In a drone's camera gimbal this link joins the pan axis to the roll axis, and carries about 200 g of yoke and camera.

Origin: where the axes meet. Y back, Z up.
- Pan axle: end 5.23 mm across and 3.8 mm long, its shoulder 46.2 mm up an axis that leans back 18°.
- Pan stops: lugs whose faces stand about 90° either side of rear, 14 to 17 mm from the pan axis, and stop the link at ±65°. They want flanks 6.4 mm from the link's middle.
- Roll motor, along Y from 45.1: flanged bearings, 6 × 10 × 3 mm, flanges before 0 and on 6.6; stator 12 × 17 mm at 1.9 to 6.9; sensor board 21.8 mm across at 10; cap at 12.2.
- Yoke: disc 24.4 mm across, 0.9 mm ahead of the motor; beam 11 mm high at Y 36.6 to 41.8, to be stopped at ±52° of roll.
- The camera sweeps a ball of 40 mm radius. With the pan centred, the hull starts at Y 65.

Three 0.9 mm leads pass from axle to motor. Wet. 30,000 a year.

A curved arm round the camera's ball is the shortest way from one axis to the other. Its inner side keeps at least 40.4 mm from the centre.

The axle and bearing seats must hold their angle, so the link is one casting in A380, reamed in a jig and painted. The die opens along the roll axis, which forms the motor's cup directly.

At the top a 26 mm disc takes the pan axle in a 5.2 mm bore, 0.03 mm tight. The arm is about 12.7 mm wide there, so its own flanks meet the pan stops. At the lower end the cup has a central tube, with the bearings inside at 9.99 mm and the stator outside. The cup is 12.2 mm deep and ends at Y 57.3, short of the hull.

A wedge above the yoke's disc has flanks at 52°, for the beam to land flat on at the end of the roll. Left square, the arm's own inner edges would stand about 0.4 mm in its way at Y 41.6, and stop it at about 50.5°. So these edges are bevelled at 52° as far back as Y 42.3, and clear the landed beam by 0.5 mm.

The leads go under the disc through a short tunnel and down an open channel in the arm's back, where they can be laid in from outside.

CAD program (CadQuery, mm):

```python
"""Pan link. From the disc under the pan motor down to the cup of the roll motor, with a cable channel along its back."""

import math
import cadquery as cq

BEARING_PRESS = 0.01
PAN_LEAN = 18
ROLL_RANGE = 52
PAN_FACE = 47.1
ROLL_FACE = 45.1
JOINT_GAP = 0.9
CUP_D = 24.4
CUP_H = 12.2
CUP_FLOOR = 1.4
CUP_TUBE = 6.6
CUP_LEDGE = 10
GIMBAL_BEARING = (6, 10, 3, 11.2, 0.6)  # MF106
CUP_BORE = GIMBAL_BEARING[1] - BEARING_PRESS
AXLE_SEAT = 5.2
AXLE_END = -4.7
YOKE_PATH = [(38.3, 8), (38.3, 22.5), (21.6, 39.2)]
YOKE_H = 11
PAN_OUTER, PAN_INNER, PAN_DISC_D, PAN_RIM = [(23.7, 40.6), (40.4, 29.6), (53.5, 11)], [(22.5, 33.6), (34, 24.4), (ROLL_FACE, 11)], 26, 3.8


def tan(degrees):
    return math.tan(math.radians(degrees))


def rounded(x, y, z, w, l, corner):
    wire = cq.Wire.makePolygon(
        [cq.Vector(x + a * w / 2, y + b * l / 2, z) for a, b in ((-1, -1), (1, -1), (1, 1), (-1, 1))], close=True
    )
    return wire.fillet2D(corner, wire.Vertices())


def ruled(*wires):
    return cq.Solid.makeLoft(list(wires), True)


def pad(x, y, root, tip, w, l, corner, draft=1.0):
    """An upright bar with round corners, w by l at its tip, that widens toward its root."""
    grow = abs(root - tip) * tan(draft)
    return ruled(rounded(x, y, tip, w, l, corner), rounded(x, y, root, w + 2 * grow, l + 2 * grow, corner + grow))


def turned(profile):
    """A profile (r, z), turned about Z."""
    return (
        cq.Workplane("XZ")
        .polyline(profile)
        .close()
        .revolve(360, (0, 0), (0, 1))
        .rotate((0, 0, 0), (0, 0, 1), -90)
    )


def upright(points, y):
    """The outline (x, z) at a given y."""
    return cq.Wire.makePolygon([cq.Vector(x, y, z) for x, z in points], close=True)


PAN = cq.Location((0, 0, 0), (1, 0, 0), -PAN_LEAN)
ROLL_MOTOR = cq.Location(cq.Plane(origin=(0, ROLL_FACE, 0), xDir=(-1, 0, 0), normal=(0, 1, 0)))


def cup_room(cast):
    """The inside of a motor cup: bearing tube, stator shoulder, board ledge and cable notch."""
    bore = CUP_BORE / 2
    hole = [(bore - 0.55, -0.3), (bore - 0.3, CUP_TUBE)] if cast else [(bore, -0.3), (bore, CUP_TUBE)]
    room = turned([
        (0, -0.3), *hole, (5.83, CUP_TUBE), (5.97, 1.9), (6.35, 1.9), (6.4, CUP_FLOOR), (10.36, CUP_FLOOR),
        (10.65, CUP_LEDGE), (10.98, CUP_LEDGE), (11.05, CUP_H + 1), (0, CUP_H + 1),
    ])
    return room.union(pad(0, 12.2, CUP_H + 1, CUP_LEDGE - 0.4, 3.4, 6, 0.8, 3))


def arc_band(outer, inner, x0, x1):
    """The band between two arcs (y, z), each through three points, drawn out from x0 to x1."""
    return (
        cq.Workplane("YZ", origin=(x0, 0, 0))
        .moveTo(*outer[0])
        .threePointArc(outer[1], outer[2])
        .lineTo(*inner[2])
        .threePointArc(inner[1], inner[0])
        .close()
        .extrude(x1 - x0)
    )


def wedge_along_y(front, rear):
    """Limits a width: front across at y = 0, rear at y = 60."""
    return (
        cq.Workplane("XY")
        .polyline([(-front / 2, 0), (front / 2, 0), (rear / 2, 60), (-rear / 2, 60)])
        .close()
        .extrude(50)
    )


def link_tunnel():
    """The cables' way under the pan link's disc and through to its channel. They lie still here, in a wrap of tape that is not drawn"""
    roof = lambda y: (PAN_FACE + AXLE_END - y * math.sin(math.radians(PAN_LEAN))) / math.cos(math.radians(PAN_LEAN))
    return (
        cq.Workplane("YZ", origin=(-3.5, 0, 0))
        .polyline([(0.1, roof(0.1)), (29.5, roof(29.5)), (29.5, 32.2), (0.1, 30.9)])
        .close()
        .extrude(7)
        .intersect(wedge_along_y(5.9, 2.9))
    )


def roll_stop():
    """A wedge over the yoke's disc; the yoke's beam meets its flanks at the ends of the roll."""
    apex, low, high = YOKE_H / 2 / math.cos(math.radians(ROLL_RANGE)) + 0.15, CUP_D / 2 + 0.7, CUP_D / 2 + 3.2
    face = lambda y, grow: upright(
        [
            (side * ((z - apex) / tan(ROLL_RANGE) + grow), z + way * grow)
            for side, z, way in ((-1, low, -1), (1, low, -1), (1, high, 1), (-1, high, 1))
        ],
        y,
    )
    return ruled(face(YOKE_PATH[2][1], 0), face(ROLL_FACE + 0.5, 0.17))


def roll_bevels():
    """What the arm's inner edges lose, so that they clear the yoke's beam by 0.5 where it lands on the wedge, and by a little more in front, as draft."""
    apex = lambda gap: (YOKE_H / 2 + gap) / math.cos(math.radians(ROLL_RANGE))
    face = lambda side, y, gap: upright(
        [(side * (z - apex(gap)) / tan(ROLL_RANGE), z) for z in (14, 20)] + [(side * 9, 14)], y
    )
    return [ruled(face(side, YOKE_PATH[2][1], 0.6), face(side, 42.3, 0.5)) for side in (1, -1)]


cast = False

top, r = PAN_FACE - JOINT_GAP, PAN_DISC_D / 2

arm = arc_band(PAN_OUTER, PAN_INNER, -8, 8).intersect(wedge_along_y(14.2, 11))
for bevel in roll_bevels():
    arm = arm.cut(bevel)

channel = arc_band(
    [(29, 44.2), (46, 35.5), (56, 12.6)], [(29, 32.15), (38.3, 23.6), (46.5, 13.2)], -8, 8
).intersect(wedge_along_y(4, 8))

disc = turned([(0, top - 5.2), (r - 5, top - 5.2), (r, top - PAN_RIM), (r, top - 0.2), (4.5, top), (0, top)])
cup_r = (CUP_D - 0.1) / 2
cup = turned([(0, 0), (cup_r + CUP_H * tan(1.2), 0), (cup_r, CUP_H), (0, CUP_H)])

link = (
    cq.Workplane(obj=disc.val().moved(PAN))
    .union(arm)
    .union(cup.val().moved(ROLL_MOTOR))
    .union(roll_stop())
    .cut(cup_room(cast).val().moved(ROLL_MOTOR))
    .cut(channel)
    .cut(link_tunnel())
)
if not cast:
    axle = cq.Workplane("XY", origin=(0, 0, top - 6)).circle(AXLE_SEAT / 2).extrude(7)
    link = link.cut(axle.val().moved(PAN))

result = link
```
